This part closes the motor end of a drive case, carries the hollow input shaft and holds a 9 kg flange motor. Measured outward from the case's end face (160 mm across, 132 mm register, eight M6 threads on 146 mm, 0.4 mm gasket), the back of a 40 mm thrust washer lies at -9 mm, a 25 x 40 x 7 lip seal starts at -4, two 25 x 47 x 12 ball bearings start at 6 and 40, a set screw in the shaft at 29 needs a key from the side, and the motor's face is at 62.5, 142 mm across with a lug at each bolt, with a 114.3 mm pilot and four 3/8-16 bolts, 1 inch long, on 149.2 mm. The washer pushes toward the motor with up to 5,100 N; oil stays on the case side, and 800 a year are wanted.

Two bolt circles of nearly equal size face opposite ways, so the housing is a spool: an 8 mm flange to the case, a 9 mm flange to the motor and a 92 mm neck between. The flanges stand 45 mm apart, because a motor bolt, 31.4 mm long with its head, must slip in from the side.

The thrust washer sits in a 4.5 mm deep pocket on a boss that reaches into the case. Its 5,100 N passes to eight bolts, 640 N each.

Both ball bearings share one straight 47 mm bore, closed by a circlip groove. That bore and the motor's pilot are turned in one chucking, so the motor's shaft lines up with the hollow one. A 10 mm side hole reaches the set screw. Two M8 threads take jacking screws, which push the motor off. They go right through the flange at 65 mm from the axis, because between the lugs the motor's face ends at 71 mm; on the motor bolts' circle, at 74.6 mm, the screws' middles would stand 3.6 mm outside it.

Sand-cast iron suits the heavy neck; a ring core forms the waist.

The model, in FreeCAD:

```python
"""Input housing, drawn along z toward the motor.

z = 0 is the middle of the case, whose end face lies at z = 59; x points up in the drive.
"""

import math

import FreeCAD as App
import Part
from FreeCAD import Vector

GASKET_SHEET, SQUEEZE = 0.5, 0.04  # gaskets are drawn as cut; the screws squeeze each side by this, 16% in all
GASKET = GASKET_SHEET - 2 * SQUEEZE
LEAD_IN = 0.6  # chamfers for seals and O-rings
CASE_END = 59
CASE_R = 80
REGISTER_R = 66
BOLT_R = 73
JOINT = CASE_END + GASKET
FLANGE_FACE, SPIGOT_END, SPIGOT_R = JOINT + 8, JOINT - 4, REGISTER_R - 0.05
APEX = 17
DISC_BACK = 19
MOTOR_FACE, MOTOR_FLANGE_T, MOTOR_FLANGE_R, NECK_OUT = 121.5, 9, 83, 46
PILOT_D, PILOT_DEPTH, MOTOR_BOLT_R = 114.3, 4.5, 74.6
JACKING_R = 65  # between the lugs the motor's face ends at 71
THRUST_Z, THRUST_H, THRUST_D = APEX + DISC_BACK, 14, 40  # thrust bearing 51204
IN_BORE = 47
IN_WIDTH = 12
BEARING_F = 65
BEARING_E = 99
IN_SEAL = 40
IN_SEAL_Z = 55
SET_SCREW_Z = 88


def outline(points):
    """A flat face; a third number rounds that corner."""
    corners = [Vector(p[0], 0, p[1]) for p in points]
    path = []
    for i, corner in enumerate(corners):
        if len(points[i]) < 3:
            path.append([corner])
            continue
        radius = points[i][2]
        back = (corners[i - 1] - corner).normalize()
        ahead = (corners[(i + 1) % len(corners)] - corner).normalize()
        half = back.getAngle(ahead) / 2
        reach = radius / math.tan(half)
        middle = corner + (back + ahead).normalize() * (radius / math.sin(half) - radius)
        path.append([corner + back * reach, middle, corner + ahead * reach])
    edges = []
    for i, stops in enumerate(path):
        edges.append(Part.LineSegment(path[i - 1][-1], stops[0]).toShape())
        if len(stops) == 3:
            edges.append(Part.Arc(*stops).toShape())
    return Part.Face(Part.Wire(edges))


def drill_circle(circle_r, start_angle, count, diameter, z, height):
    """Cylinders along z, evenly spaced on a circle."""
    cylinders = []
    for i in range(count):
        angle = math.radians(start_angle + i * 360 / count)
        position = Vector(circle_r * math.cos(angle), circle_r * math.sin(angle), z)
        cylinders.append(Part.makeCylinder(diameter / 2, height, position))
    return cylinders


FLANGE_BACK, THRUST_SEAT, LAND_R = MOTOR_FACE - MOTOR_FLANGE_T, THRUST_Z + THRUST_H, 64
INPUT_HOUSING = [
    (THRUST_D / 2 + 0.01, THRUST_SEAT - 4.5), (27, THRUST_SEAT - 4.5), (27, SPIGOT_END, 2), (SPIGOT_R - 0.8, SPIGOT_END), (SPIGOT_R, SPIGOT_END + 0.8), (SPIGOT_R, JOINT),
    (CASE_R, JOINT), (CASE_R, FLANGE_FACE), (LAND_R, FLANGE_FACE), (LAND_R, FLANGE_FACE + 2), (NECK_OUT, FLANGE_FACE + 3, 10), (NECK_OUT, FLANGE_BACK - 5, 16),
    (LAND_R, FLANGE_BACK - 2), (LAND_R, FLANGE_BACK), (MOTOR_FLANGE_R, FLANGE_BACK), (MOTOR_FLANGE_R, MOTOR_FACE),
    (PILOT_D / 2 + 0.02, MOTOR_FACE), (PILOT_D / 2 + 0.02, MOTOR_FACE - PILOT_DEPTH), (IN_BORE / 2, MOTOR_FACE - PILOT_DEPTH), (IN_BORE / 2, BEARING_F),
    (IN_SEAL / 2 + LEAD_IN, BEARING_F), (IN_SEAL / 2, BEARING_F - 2), (IN_SEAL / 2, IN_SEAL_Z), (14.5, IN_SEAL_Z), (14.5, THRUST_SEAT), (THRUST_D / 2 + 0.01, THRUST_SEAT)]

housing = outline(INPUT_HOUSING).revolve(Vector(0, 0, 0), Vector(0, 0, 1), 360)

# for a circlip 47 x 1.75
circlip_groove = Part.makeCylinder(24.75, 1.85, Vector(0, 0, BEARING_E + IN_WIDTH))

case_bolts = drill_circle(BOLT_R, 22.5, 8, 6.6, JOINT, FLANGE_FACE - JOINT)
motor_bolts = drill_circle(MOTOR_BOLT_R, 45, 4, 10.5, FLANGE_BACK, MOTOR_FLANGE_T)
# for jacking screws, right through the flange and its sloping root
jacking_holes = drill_circle(JACKING_R, 160, 2, 8, MOTOR_FACE - 12.5, 12.5)
# reaches the set screw
set_screw_access = Part.makeCylinder(10 / 2, NECK_OUT + 1, Vector(0, 0, SET_SCREW_Z), Vector(0, -1, 0))

result = housing.cut([circlip_groove] + case_bolts + motor_bolts + jacking_holes + [set_screw_access])
Part.show(result)
```
